Two cameras and a video unit sit in this body, which tilts on the end of a hollow spindle and has to keep dust out. The spindle's flange, 50 mm across, meets one side and is the datum: a pilot 20 mm across and 2 mm high, six M4 threads on a 40 mm circle, and a 3 mm dowel; the cameras with their tray fill 104 x 66 mm and run back 95 mm from the front cover, the video unit takes 90 x 52 x 30 mm at the rear, and the leads need at least 70 mm between them. A wiper motor 12 mm across reaches 26 mm back from the front cover, 57 mm from the body's middle toward the spindle and 25 mm below the axis. On the side away from the spindle lies a lid of 128 x 52 x 2 mm, held by two M3 screws level with the axis, 83 mm ahead of it and 31 mm behind it. A hand may push 100 N along the tilt axis on a hood 134 mm ahead of it, that hood being held by M3 screws 70 mm ahead of and behind the axis, 32.5 mm above it; 100 a year.

Cameras and unit slide in from the ends, so the body is a tube with two covers. An extrusion gives it without a seam that could let dust in. I cut 6063-T6 to 204 mm, 144 x 82 mm outside.

The side walls are 4 mm, because one carries the spindle flange; roof and floor are 2 mm. Solid corners take four M4 threads at each end and the hood's M3 threads, which would find too little metal in a plain wall.

The hand's push bends the joint with 13.4 N m. On six screws on a 40 mm circle the worst one gets about 220 N, which is little for an M4.

Those screws go in from inside. The far wall therefore has a 48 mm hole, just wide enough for a driver and 7 mm heads on the 40 mm circle, with a shallow 51 mm seat for a plug. The lid's two M3 threads carry little, so the 4 mm wall is enough for them; they run right through it, and thread locker on their screws keeps the dust out.

The outside is powder coated. The flange's 50 mm seat with its holes, and all threads, are masked: powder would keep the pilot out of its hole and let the flange screws work loose.

CAD program (CadQuery, mm):

```python
"""Head housing. The origin lies on the tilt axis, 72 mm inside the face that meets the spindle's flange; x points to the spindle, -y ahead and z up."""

import math
import cadquery as cq

PITCH = {3: 0.5, 4: 0.7, 5: 0.8, 6: 1.0}  # ISO 261, coarse
CLEAR = {3: 3.4, 4: 4.5, 5: 5.5, 6: 6.6}  # ISO 273, medium
FLANGE_PCD = 40
PILOT_D = 20
HEAD_X, HEAD_Z, HEAD_FRONT, HEAD_BACK, HEAD_R, HEAD_SIDE, HEAD_ROOF = 72, 41, -100, 104, 5, 4, 2
CORNER_X, CORNER_Z = 65.5, 34.5
LID_Y = -26
LID_L = 128
LID_HOLE = 48
PLUG_D = 51
PLUG_T = 1


def tan(degrees):
    return math.tan(math.radians(degrees))


def tap(places, d, depth):
    """Blind tapped holes that begin at each place, drilled three pitches deeper."""
    core, deep = (d - PITCH[d]) / 2, depth + 3 * PITCH[d]
    hole = (
        cq.Workplane("XZ")
        .polyline([(0, 0), (d / 2, 0), (d / 2, -depth), (core, -depth), (core, -deep), (0, -deep - core * tan(31))])
        .close()
        .revolve(360, (0, 0), (0, 1))
        .val()
    )
    return places.eachpoint(lambda place: hole.moved(place), useLocalCoordinates=True)


def head_hollow(wide=4.5, high=5.5, r=4):
    """The extrusion's hollow; metal is left in each corner for the end screws."""
    x, z, cx, cz = HEAD_X - HEAD_SIDE, HEAD_Z - HEAD_ROOF, CORNER_X - wide, CORNER_Z - high
    length = HEAD_BACK - HEAD_FRONT

    def inner(edge):
        c = edge.Center()
        return abs(abs(c.x) - cx) < 0.01 and abs(abs(c.z) - cz) < 0.01

    def outer(edge):
        c = edge.Center()
        return (abs(abs(c.x) - x) < 0.01 and abs(abs(c.z) - cz) < 0.01) or (
            abs(abs(c.x) - cx) < 0.01 and abs(abs(c.z) - z) < 0.01
        )

    back = cq.Workplane("XZ", origin=(0, HEAD_BACK, 0))
    tall = back.rect(2 * cx, 2 * z).extrude(length)
    broad = back.rect(2 * x, 2 * cz).extrude(length)
    hollow = tall.union(broad)
    hollow = hollow.edges("|Y").filter(inner).fillet(r)
    return hollow.edges("|Y").filter(outer).fillet(1.5)


housing = (
    cq.Workplane("XZ", origin=(0, HEAD_BACK, 0))
    .rect(2 * HEAD_X, 2 * HEAD_Z)
    .extrude(HEAD_BACK - HEAD_FRONT)
    .edges("|Y")
    .fillet(HEAD_R)
    .cut(head_hollow())
)

# the spindle's flange: pilot, screws and dowel
right = cq.Workplane("YZ", origin=(HEAD_X - HEAD_SIDE, 0, 0))
housing = (
    housing.cut(right.circle(PILOT_D / 2).extrude(HEAD_SIDE))
    .cut(right.polarArray(FLANGE_PCD / 2, 0, 360, 6).circle(CLEAR[4] / 2).extrude(HEAD_SIDE))
    .cut(right.center(0, FLANGE_PCD / 2).circle(3.1 / 2).extrude(HEAD_SIDE))
)

left = cq.Workplane("YZ", origin=(-HEAD_X, 0, 0))
housing = housing.cut(left.circle(LID_HOLE / 2).extrude(HEAD_SIDE))  # lets a driver reach the flange screws
housing = housing.cut(left.circle(PLUG_D / 2).extrude(PLUG_T))

# end screws, front and back
housing = housing.cut(tap(cq.Workplane("XZ", origin=(0, HEAD_FRONT, 0)).rarray(2 * CORNER_X, 2 * CORNER_Z, 2, 2), 4, 12))
housing = housing.cut(tap(cq.Workplane("ZX", origin=(0, HEAD_BACK, 0)).rarray(2 * CORNER_Z, 2 * CORNER_X, 2, 2), 4, 12))

# hood screws, right and left
housing = housing.cut(tap(cq.Workplane("YZ", origin=(HEAD_X, 0, 32.5)).pushPoints([(-70, 0), (70, 0)]), 3, 6))
housing = housing.cut(tap(cq.Workplane("ZY", origin=(-HEAD_X, 0, 32.5)).pushPoints([(0, -70), (0, 70)]), 3, 6))

# lid screws
housing = housing.cut(
    left.pushPoints([(LID_Y + s * (LID_L / 2 - 7), 0) for s in (1, -1)]).circle(3 / 2).extrude(HEAD_SIDE)
)

result = housing
```
